A USB hub, 34 x 126 x 15.5 mm, lies on the deck of a small robot and must stay put while people push plugs into both of its long sides. Measured from the deck's centre, the hub's middle is at (75, -10), with its length along y; two 12 mm posts tapped M3 stand at (48, -77) and (70, 60), their tops 17.5 mm above the deck, which leaves 2 mm for squeezed foam over the hub: two strips of 3 mm foam tape, 60 x 14 mm, sticky on both faces. An M4 screw that holds the deck sits at (90, -79) and should be reachable with a 2.5 mm key while the hub is fitted. Fifty are needed a year, for dry rooms.

Pressing from above leaves the sockets on both sides open, so a flat plate across the two posts does the job.

One post stands beyond the hub's end, the other off its corner, which makes the plate an L. The long arm is 31 mm wide and runs along the hub; the short one reaches out to the post at (48, -77). Overall it is 55 x 152 mm, with 3.4 mm holes for the M3 screws.

The short arm would cover the deck screw, so a 6 mm notch at (90, -79) lets the key through. The screw can be undone completely below the plate, because it is 16 mm long and there are 17.5 mm of height.

The plate is 3 mm black ABS, routed with a 2 mm cutter, with 1.5 mm corners. It must not be laser cut: the edges would melt, and the fumes of ABS hold hydrogen cyanide. A flat blank needs only deburring.

The plate bows easily over the 139 mm between the posts, so it squeezes the foam only lightly. What holds the hub against a plug is the tape, which passes the push on to the plate and posts. A USB plug may take 35 N; on 2 x 60 x 14 = 1680 mm² of tape that is 0.02 MPa, which is little for foam tape.

CAD program (build123d, mm):

```python
"""Hub clamp. x and y are measured from the deck's centre; z = 0 is the plate's underside, 17.5 above the deck."""

from build123d import *

BOTH = (1, -1)
M3_CLEAR = 3.4
POSTS = [(90 * a, 79 * b) for a in BOTH for b in BOTH]
HUB_POSTS = [(48, -77), (70, 60)]
CLAMP_T, CLAMP_NOTCH, CLAMP_OUTLINE = 3, 6, [(36, -85), (91, -85), (91, 67), (60, 67), (60, -66), (36, -66)]

with BuildPart() as clamp:
    with BuildSketch() as plan:
        Polygon(*CLAMP_OUTLINE, align=None)
        fillet(plan.vertices(), 1.5)
        with Locations(*HUB_POSTS):
            Circle(M3_CLEAR / 2, mode=Mode.SUBTRACT)
        with Locations(POSTS[1]):  # lets a key through to the deck screw below
            Circle(CLAMP_NOTCH / 2, mode=Mode.SUBTRACT)
    extrude(amount=CLAMP_T)

result = clamp.part
```
